This sheet, stacked 84 mm long, forms the stator iron of a 5 kW servo motor. Distances out are from the motor's axis. An aluminium frame bored to 165.78 mm is shrunk on outside and needs about 0.2 mm of interference; inside turns an eight-pole rotor, 110.8 mm across, that sends 2.1 mWb a pole through the iron at 133 Hz. The iron carries twelve coils, one to a tooth, each of 68 turns of 1.0 mm wire laid by a needle that needs a 3.2 mm lane between coils. At both ends an insulating piece plugs into each tooth with two feet 1.9 mm thick, 74.4 mm out and 5 mm either side of the tooth's centre line. Volume is 1.68 million sheets a year.

At this volume slots, bore and outline are cut in one press stroke, so they run true to each other. The strip is 0.5 mm M400-50A coated with bonding varnish; thinner sheet would lose less heat but need more strokes.

The outside is 166 mm, for 0.22 mm of interference, and the bore 112 mm, for 0.6 mm of air. From the magnets a tooth sees at most 2.1 × sin 60° = 1.8 mWb. Over 15 mm × 84 mm, 97% iron, that is 1.5 T. Behind the slots the ring is 7.9 mm deep at its thinnest and carries half a pole's flux at 1.6 T.

Teeth are parallel-sided, with shoes 24.6 mm wide that leave a 4.5 mm mouth for the needle. The feet's holes are 2 mm square, so varnish can enter at the corners. They lie behind the teeth, where the ring is 10.5 mm deep. Twelve small grooves outside let a fixture line up the stack.

CAD program (build123d, mm):

```python
"""Stator lamination."""

import math
from build123d import *

STATOR_OD = 166
SHEET = 0.5
TEETH = 12
HALF_PITCH = 180 / TEETH
STATOR_BORE, TOOTH_W = 112, 15
SLOT_FLOOR, SHOE_ROOT, SHOE_TIP, SHOE_W = 72.5, 58.5, 56, 24.6
GUIDE_R = 1.2
COIL_PINS = ((74.4, 5), (74.4, -5))
FOOT_HOLE = 2


def slope(degrees):
    return math.tan(math.radians(degrees))


def polar(radius, degrees):
    return radius * math.cos(math.radians(degrees)), radius * math.sin(math.radians(degrees))


def turned_by(point, degrees):
    return polar(math.hypot(*point), math.degrees(math.atan2(point[1], point[0])) + degrees)


def outline(points, plane=Plane.XY):
    """A closed sketch through (x, y) points; a third number rounds that corner."""
    turning = sum(a[0] * b[1] - b[0] * a[1] for a, b in zip(points, [*points[1:], points[0]]))
    with BuildSketch(plane) as sketch:
        Polygon(*[p[:2] for p in (points if turning > 0 else points[::-1])], align=None)
        for x, y, radius in (p for p in points if len(p) == 3):
            fillet(sketch.vertices().sort_by_distance((x, y, 0))[0], radius)
    return sketch.sketch


SHOE_LEAN = math.degrees(math.atan2(SHOE_ROOT - SHOE_TIP, (SHOE_W - TOOTH_W) / 2))


def slot_wall(gap):
    """A slot's wall, that far off the iron: the shoe's tip and root, the floor's corner and middle, and back on the other side."""
    lift = polar(gap, SHOE_LEAN)
    flank = [(SHOE_TIP + lift[0], SHOE_W / 2 + lift[1]), (SHOE_ROOT + gap * slope(45 - SHOE_LEAN / 2), TOOTH_W / 2 + gap), (SLOT_FLOOR - gap, TOOTH_W / 2 + gap)]
    flank = [turned_by(p, -HALF_PITCH) for p in flank]
    return [*flank, ((SLOT_FLOOR - gap) / math.cos(math.radians(HALF_PITCH)), 0), *[(x, -y) for x, y in flank[::-1]]]


x, y = turned_by((STATOR_BORE / 2 - 5, SHOE_W / 2), -HALF_PITCH)
slot = outline([(x, y), *slot_wall(0), (x, -y)])
with BuildPart() as lamination:
    with BuildSketch():
        Circle(STATOR_OD / 2)
        Circle(STATOR_BORE / 2, mode=Mode.SUBTRACT)
        with PolarLocations(0, TEETH):
            add(slot, mode=Mode.SUBTRACT)
        with PolarLocations(STATOR_OD / 2, TEETH, HALF_PITCH):
            Circle(GUIDE_R, mode=Mode.SUBTRACT)  # fixtures stack the sheets by these grooves, and set the core's angle in the frame
        with PolarLocations(0, TEETH, HALF_PITCH), Locations(*COIL_PINS):
            Rectangle(FOOT_HOLE, FOOT_HOLE, mode=Mode.SUBTRACT)  # for the bobbins' feet; the corners let the varnish in
    extrude(amount=SHEET)

result = lamination.part
```
